Outer panel for the robot's right flank, 3,000 a year, white. The outside surface is given; it reaches 229.5 mm from the centre. The datum is the floor under the axle: x right as seen from the front, y rearward, z up.

It runs from the doors' seam at y -126 to the rear shell at y 212, both leaning forward higher up, and from z 80 to 1,045. Below z 108 a foot reaches forward to y -166. Ahead of y 60, from the foot up to z 255, the flank belongs to a skirt and, above z 228, to the lidar's slot, which must stay open. The skirt's lower edge rises from z 108 at y -80 to z 166 at y 60. Black bumpers and sills run below the panel. Near the top a light strip comes in from the rear as far as y -5, between z 987 and 1,040; it is made 0.4 mm smaller than its opening all round. Leave about 0.8 mm to fixed neighbours and 3 to 4 to the doors.

It can hold on to:
- two liners, at x 197.6, y -60, z 307, 507, 672.5 and 872.5, screwed from inside
- the rear post at x 183, z 160, 440 and 790, on faces looking rearward at y 160 to 163
- the base plate's underside, z 105, at x 193, y -141.

With a door open, guests see past its front edge to a post at x 209.5, y -85. No screws may show outside. Trolleys brush against it.

A double-curved panel almost a metre high, with fixings deep behind its face, is a moulding at this volume. I choose PC-ABS, 3 mm thick, for knocks and paint.

All fixings grow from the inside, so no screw shows. To keep sink marks off the face too, what meets the 3 mm wall may be some 1.8 mm thick. Lugs 3 mm thick at the screws would be about 3.5 at the wall, since they must taper to leave the mould. These are about 1.1 mm at the screws and at most 1.8 at the wall, and a rib as thin and 6 mm high stiffens each edge. The long rib behind the front edge is 1.3 mm at its free edge, which makes 1.8 at the wall; 1.5 would make 2.0. The bosses' walls grow to 2.7 mm, so the panel is recessed by 1 mm under and round each boss. The largest ball that fits into the plastic there is then 2.9 mm across, less than the wall's own 3; without the recess it would be 3.6. Four cored bosses reach in to the liners and take 4.2 mm thread-forming screws from the compartments. They are long, nearly 30 mm at mid-height, so they taper by 0.6 degrees to leave the mould.

At the rear three lugs lie on the post, and a fourth hooks under the base plate to hold the foot's tip. The panel comes in from the side, and M4 screws then clamp the lugs. Their slots are open at the end and take up moulding tolerance across the robot. The middle slot, 4.5 mm wide, leaves its screw only 0.25 mm each way and so sets the panel's height. The top and bottom lugs, 630 mm apart, can each be 0.3 mm off through shrinkage, and as much again through 20 degrees of warmth. So can the foot's lug, 300 mm ahead of the post. That makes 0.6 to 0.7 mm, so the slots at z 160 and 790 and at the foot are 6 mm wide and leave 1 mm each way. Washers 12 mm across and 1 mm thick go under all four screws' heads, to bridge the slots and spread the load on the thin lugs. Closed holes would have to meet eight points at once.

About 20 mm behind the front edge a thin rib stands 24 mm deep over most of the door's height. It covers the post and its screw heads when a door is open, and stiffens the long free edge.

Above z 840 the gap to the door widens to about 7 mm, more than the 4 asked for, because the panel's edge gives way there to the opening door. That width must be agreed before the mould is made. The light strip by itself leaves only 0.4 mm, half of what is asked, so the panel's opening is cut 0.4 mm larger all round.

The model, in CadQuery:

```python
"""Right side wall."""

import math
from functools import cache
import cadquery as cq

SIDES = (-1, 1)
DOWN = (0, 0, -1)
REAR = (0, 1, 0)
PILOT = {2.9: 2.3, 4.2: 3.3}  # holes for thread-forming screws
WALL, SEAM, DOOR_GAP = 3, 0.8, 3
BODY_ROWS = [
    (-270, 20, 264, 20, 221, 220, -20, 60, 0.84, 0.88),
    (-272, 100, 270, 100, 225, 224, -20, 60, 0.84, 0.88),
    (-273, 255, 273, 255, 228, 226, -20, 60, 0.85, 0.88),
    (-271, 420, 272, 420, 229.5, 228, -20, 60, 0.85, 0.88),
    (-266, 590, 265, 590, 229.5, 228, -20, 60, 0.85, 0.89),
    (-258, 750, 252, 750, 229, 227, -35, 60, 0.83, 0.89),
    (-249, 834, 242, 842, 227, 224, -38, 60, 0.81, 0.89),
    (-246.5, 850, 231, 860, 226, 217, -41, 45, 0.80, 0.90),  # shoulder
    (-243.5, 866, 210, 876, 224, 208, -46, 25, 0.79, 0.91),
    (-239, 886, 198, 898, 221, 205, -54, 10, 0.78, 0.91),  # neck
    (-228, 922, 176, 965, 213, 198, -72, -20, 0.76, 0.90),
    (-217, 945, 154, 1028, 205, 192, -70, -20, 0.76, 0.89),  # light strip
    (-211, 953, 149, 1051, 200, 192, -68, -20, 0.76, 0.89),
    (-203, 962, 126, 1069, 195, 188, -68, -30, 0.77, 0.87),  # crown
    (-192, 970, 72, 1080, 188, 183, -72, -45, 0.79, 0.85),
    (-180, 974, 17, 1079, 180, 179, -88, -68, 0.82, 0.83),
]
SILL_Z, SKIRT_LOW, REAR_LOW = (28, 80), 108, 92
SILL_END = 140  # parts the black ring into two bumpers and two sills
SLOT_Z, SLOT_END = (228, 255), 60  # the lidar's slot
DOOR_BACK, DOOR_TOP = -126, 941
DOOR_EDGE = [(DOOR_BACK, 740, 1000), (-127.5, 840, 90), (-133, 885, 90), (-155, DOOR_TOP)]
CAP_SEAM = [(-150, DOOR_TOP + DOOR_GAP), (-143, 968), (-110, 993), (-30, 1030), (30, 1044), (125, 1047), (200, 1076)]
WALL_EDGE = [*[(y + DOOR_GAP, z, r) for y, z, r in DOOR_EDGE[:2]], (-128, 892, 90), CAP_SEAM[0]]  # its knee gives way to the open leaf
STRIP_SEAM = [(200, 1076), (125, 1047), (-5, 997), (32, 987), (200, 1050)]
REAR_SEAM = [(212, REAR_LOW), (212, 500), (190, 842), (152, 898), (108, 1015), (108, 1046.4)]  # parts the back from the sides
SKIRT_SEAM = [(-80, SKIRT_LOW), (6, 122), (SLOT_END, 166)]
FRONT_STEP_Y, REAR_STEP = -172, [(190, SILL_Z[1]), (205, REAR_LOW)]  # where the bumpers rise above the sills
KICK_LUG = (193, -141)  # holds the tip of a side wall's foot under the base plate
BASE_Z = 105
BASE_HALF = (201, 246)
BACK_THICK = 3
LOWER_DECK_Z = 247
POST = 20
POST_TOP = 835
FRONT_POST_AT = (209.5, -85)
REAR_POST_AT = (183, 150)
BACK_Y, JAMB_Y = REAR_POST_AT[1] + POST / 2, FRONT_POST_AT[1] - POST / 2
WALL_LUG_Z = (160, 440, 790)
BAY_WIDE = 390
BAY_DRAFT = 0.6
BAY_Z, BAY_MOUTH = (407, 772.5), JAMB_Y - WALL
WALL_SCREW = (-60, 100)  # y, and height from the bay's middle


def spot(x, y, z, way):
    """A plane at a point; its z is the way from which a screw or piece comes."""
    return cq.Plane((x, y, z), (1, 0, 0) if way[0] == 0 else (-way[1], way[0], 0), way)


def slope(angle):
    return math.tan(math.radians(angle))


WALL_SEATS = [spot(BAY_WIDE / 2 + WALL - (WALL_SCREW[0] - BAY_MOUTH) * slope(BAY_DRAFT), WALL_SCREW[0], z + end * WALL_SCREW[1], (1, 0, 0))
              for z in BAY_Z for end in SIDES]
WALL_LUGS = [(BACK_Y + BACK_THICK * (z > LOWER_DECK_Z), z) for z in WALL_LUG_Z]


def outline(points):
    """A closed wire from corners; a corner's own radius may stand third."""
    wire = cq.Wire.makePolygon([cq.Vector(p[0], p[1], 0) for p in points], close=True)
    for p in points:
        if len(p) > 2:
            at = cq.Vector(p[0], p[1], 0)
            corner = min(wire.Vertices(), key=lambda v: (v.Center() - at).Length)
            wire = wire.fillet2D(p[2], [corner])
    return wire


def prism(plane, points, low, high):
    return cq.Workplane(plane).workplane(offset=low).placeSketch(cq.Sketch().face(outline(points))).extrude(high - low)


def cone(plane, d, high, draft):
    """d across at the plane, and wider by its draft toward high."""
    return cq.Workplane(obj=cq.Solid.makeCone(d / 2, d / 2 + high * slope(draft), high, plane.origin, plane.zDir))


def taper(plane, wide, high, top, draft):
    """A rectangle at the plane, wider by its draft toward top."""
    grow = top * slope(draft)
    return (
        cq.Workplane(plane)
        .rect(wide, high)
        .workplane(offset=top)
        .rect(wide + 2 * grow, high + 2 * grow)
        .loft(ruled=True)
    )


def across(points, gap):
    """All on the right that lies behind an outline of the side view, less a gap at its edge."""
    edge = outline(points).offset2D(-gap, "intersection")[0]
    return cq.Workplane("YZ").placeSketch(cq.Sketch().face(edge)).extrude(400)


def boss(seat, screw, within, long=45):
    """A cored boss for a thread-forming screw, from its seat to the wall."""
    return cone(seat, 2 * screw - 0.8, long, 0.6).cut(cone(seat, PILOT[screw], long, -0.5)).intersect(within)


def even(rows, pitch):
    """Rows at even steps, on curves that pass through the given ones and never overshoot them."""
    steps = [max(math.dist(a[:2], b[:2]), math.dist(a[2:4], b[2:4])) for a, b in zip(rows, rows[1:])]
    rates = [[(v - u) / h for u, v in zip(a, b)] for a, b, h in zip(rows, rows[1:], steps)]
    slopes = [rates[0], *([2 * p * q / (p + q) if p * q > 0 else 0 for p, q in zip(a, b)] for a, b in zip(rates, rates[1:])), rates[-1]]
    out, count = [], round(sum(steps) / pitch)
    for i in range(count + 1):
        s, k = i * sum(steps) / count, 0
        while k < len(steps) - 1 and s > steps[k]:
            s, k = s - steps[k], k + 1
        t, h = s / steps[k], steps[k]
        out.append([(1 + 2 * t) * (1 - t) ** 2 * a + t * (1 - t) ** 2 * h * p + t * t * (3 - 2 * t) * b + t * t * (t - 1) * h * q
                    for a, b, p, q in zip(rows[k], rows[k + 1], slopes[k], slopes[k + 1])])
    return out


def poles(yf, zf, yr, zr, wf, wr, y1, y2, kf, kr):
    """The right half of a section as three curves: front corner, flank, rear corner."""
    third = (y2 - y1) / 3
    plan = [(0, yf), (kf * wf, yf), (wf, y1 + kf * (yf - y1)), (wf, y1), (wf, y1 + third),
            (wr, y2 - third), (wr, y2), (wr, y2 + kr * (yr - y2)), (kr * wr, yr), (0, yr)]
    return [cq.Vector(x, y, zf + (zr - zf) * (y - yf) / (yr - yf)) for x, y in plan]


def ring(half):
    full = half + [cq.Vector(-p.x, p.y, p.z) for p in half[-2::-1]]
    return cq.Wire.assembleEdges([cq.Edge.makeBezier(full[k:k + 4]) for k in range(0, len(full) - 1, 3)])


@cache
def skin(depth=0):
    """The body, or what lies depth under its surface."""
    net, sections = [poles(*row) for row in even(BODY_ROWS, 14)], []
    for i, half in enumerate(net):
        legs = [cq.Vector(1, 0, 0), *(b - a for a, b in zip(half, half[1:])), cq.Vector(-1, 0, 0)]
        square = cq.Vector(1, 0, 0).cross(half[-1] - half[0]).normalized()
        moved = []
        for j, p in enumerate(half):
            rise = net[min(i + 1, len(net) - 1)][j] - net[max(i - 1, 0)][j]
            a, b = (leg.cross(rise).normalized() for leg in legs[j:j + 2])
            shift = (a + b) * (-depth / (1 + a.dot(b)))
            if i in (0, len(net) - 1):  # the end sections stay flat
                shift = shift - square * (shift.dot(square) + (0.8 * depth if i else 0))
            moved.append(p + shift)
        sections.append(ring(moved))
    return cq.Workplane(obj=cq.Solid.makeLoft(sections))


def slotted_lug(seat, long, within, rest=POST / 2, slot=6):
    """A drafted lug with ribbed edges that runs along the seat's x into the wall, with an open slot for an M4 screw; it lies on a face that
    ends at rest."""
    lean, half = slope(0.5), slot / 2
    side, foot = 9 + (long + 7) * lean, (rest + 8) * lean
    plan = [(-7, 9), (-7, half + 0.15), (3, half - 0.05, 2), (3, 0.05 - half, 2), (-7, -half - 0.15), (-7, -9), (long, -side), (long, side)]
    edge = [(-8, foot), (long, (rest - long) * lean), (long, 7 + long * lean), (-8, 7 - 8 * lean)]
    wedge = prism(cq.Plane(seat.origin, seat.xDir, seat.yDir * -1), edge, -15, 15)
    # The room between the ribs leaves lug and ribs 1 thick at the open end; their draft makes that 1.8 at most at the wall
    room = taper(cq.Plane(seat.toWorldCoords((-8, 0, foot + 11)), seat.yDir, seat.xDir), 16, 20, long + 9, -0.5)
    return prism(seat, plan, -2, 9).cut(room).intersect(wedge).intersect(within)


def make_right_side_wall():
    edge = [REAR_SEAM[0], *REAR_STEP[::-1], (-SILL_END, SILL_Z[1]), (FRONT_STEP_Y + 6, SKIRT_LOW - 6), (FRONT_STEP_Y + 6, SKIRT_LOW),
            *[(*p, 60) for p in SKIRT_SEAM], (SLOT_END, SLOT_Z[1]), (DOOR_BACK + DOOR_GAP, SLOT_Z[1]), *WALL_EDGE,
            *[(*p, 40) for p in CAP_SEAM[1:5]], *REAR_SEAM[:0:-1]]
    wall = skin().intersect(across(edge, SEAM)).cut(skin(WALL))
    wall = wall.cut(across(STRIP_SEAM[1:], -SEAM / 2))  # the light strip leaves the other half of the seam
    jamb = spot(FRONT_POST_AT[0] - POST / 2, BAY_MOUTH - 3.8, (SLOT_Z[1] + POST_TOP) / 2, (1, 0, 0))
    wall = wall.union(taper(jamb, 1.3, POST_TOP - SLOT_Z[1] - 8, 30, 0.6).intersect(skin(WALL / 2)))
    for seat in WALL_SEATS:
        wall = wall.cut(cone(seat, 12, 45, -0.5).intersect(skin(WALL - 1)))  # a recess under the boss, against sink marks
        wall = wall.union(boss(seat, 4.2, skin(WALL / 2)))
    for y, z in WALL_LUGS:
        slot = 4.5 if z == WALL_LUG_Z[1] else 6  # the middle lug sets the height
        wall = wall.union(slotted_lug(spot(REAR_POST_AT[0], y, z, REAR), 50, skin(WALL / 2), slot=slot))
    return wall.union(slotted_lug(spot(*KICK_LUG, BASE_Z, DOWN), 50, skin(WALL / 2), BASE_HALF[0] - KICK_LUG[0]))


result = make_right_side_wall()
```
